A coin-cell radio button is worn in the palm of a glove, in homes where children may find it. We need its cover.

Datum: middle of the sensor's underside, X along it, Z out of the palm.

1. It stands on a flat floor plate, 64 × 21 mm with 3 mm corners, at z = 1.5. Four 1.8 mm pins at x = ±29.5, y = ±8 rise to z = 3.5 to locate it.
2. A push key, 46 × 15 mm with 2 mm corners, must move freely through the top. Its flange, 48.6 × 17.6 mm, lies with its upper face at z = 8.3 and must stay inside.
3. The board is 52 × 17.6 mm; parts on it reach z = 6.8.
4. Two countersunk 2.2 × 6.5 screws come up from z = 0 at x = ±28.5. The cell may come out only with a tool.
5. The cloth pocket leaves 66 × 22.4 mm and 10.2 mm of height.
6. 20,000 a year.

Child safety decides how it closes: two screws from below, and no snaps that a fingernail could open.

They bite into 4.8 mm bosses under the roof, at both ends of the board. Each boss has a 1.8 mm hole, widened at its mouth to start the screw. With 1.5 mm of floor plate below, 5 mm of screw enters the boss.

The cover is 7.8 mm high, up to z = 9.3, with 1.2 mm walls and a 1 mm roof, and fits the pocket. Its window is 46.4 × 15.4 mm: 0.2 mm of play around the key, and an overlap of 1.1 mm on each side of the flange. The key goes in from below and can't come out upward.

Inside, the corners have 1.8 mm radii and sit around the four pins with about 0.2 mm of play. The outer top edge is rounded by 1.5 mm for the hand.

ABS takes tapping screws well. Bosses, inside and window all draw from below, so the mould has no slides.

The part in CadQuery (millimetres):

```python
"""Sensor cover. Two screws hold it down, so the cell comes out only with a tool; its roof traps the key's flange."""

import cadquery as cq

DRAFT = 1
SCREW_D = 2.2
SENSOR_L, SENSOR_W, SENSOR_H, SENSOR_R, SENSOR_WALL, SENSOR_FLOOR, SENSOR_ROOF = 64, 21, 9.3, 3, 1.2, 1.5, 1
SENSOR_SCREW_X = 28.5
BOSS_D = 4.8
KEY_L = 46
KEY_W = 15
KEY_R = 2
KEY_PLAY = 0.2


def turned(profile):
    """A solid about Z from its (z, diameter) corners."""
    corners = [(d / 2, z) for z, d in profile]
    return (
        cq.Workplane("XZ")
        .polyline([(0, profile[0][0]), *corners, (0, profile[-1][0])])
        .close()
        .revolve(360, (0, 0), (0, 1))
    )


def rounded_rectangle(length, width, radius):
    return cq.Sketch().rect(length, width).vertices().fillet(radius)


def sensor_body(inset, top):
    """The cover from its rim up; with an inset, the room inside."""
    return (
        cq.Workplane("XY", origin=(0, 0, SENSOR_FLOOR))
        .placeSketch(rounded_rectangle(SENSOR_L - 2 * inset, SENSOR_W - 2 * inset, SENSOR_R - inset))
        .extrude(top - SENSOR_FLOOR, taper=DRAFT / 2)
        .faces(">Z")
        .edges()
        .fillet(1.5 - inset)
    )


roof = SENSOR_H - SENSOR_ROOF
key_opening = (
    cq.Workplane("XY", origin=(0, 0, roof))
    .placeSketch(rounded_rectangle(KEY_L + 2 * KEY_PLAY, KEY_W + 2 * KEY_PLAY, KEY_R + KEY_PLAY))
    .extrude(SENSOR_ROOF, taper=DRAFT)
)
boss = turned([(SENSOR_FLOOR, BOSS_D), (roof + 0.3, BOSS_D + 0.15)])
screw_hole = turned([(SENSOR_FLOOR, SCREW_D + 0.2), (SENSOR_FLOOR + 0.3, 1.8), (roof - 0.1, 1.7)])

cover = sensor_body(0, SENSOR_H).cut(sensor_body(SENSOR_WALL, roof)).cut(key_opening)
for x in (-SENSOR_SCREW_X, SENSOR_SCREW_X):
    cover = cover.union(boss.translate((x, 0, 0))).cut(screw_hole.translate((x, 0, 0)))

result = cover
```
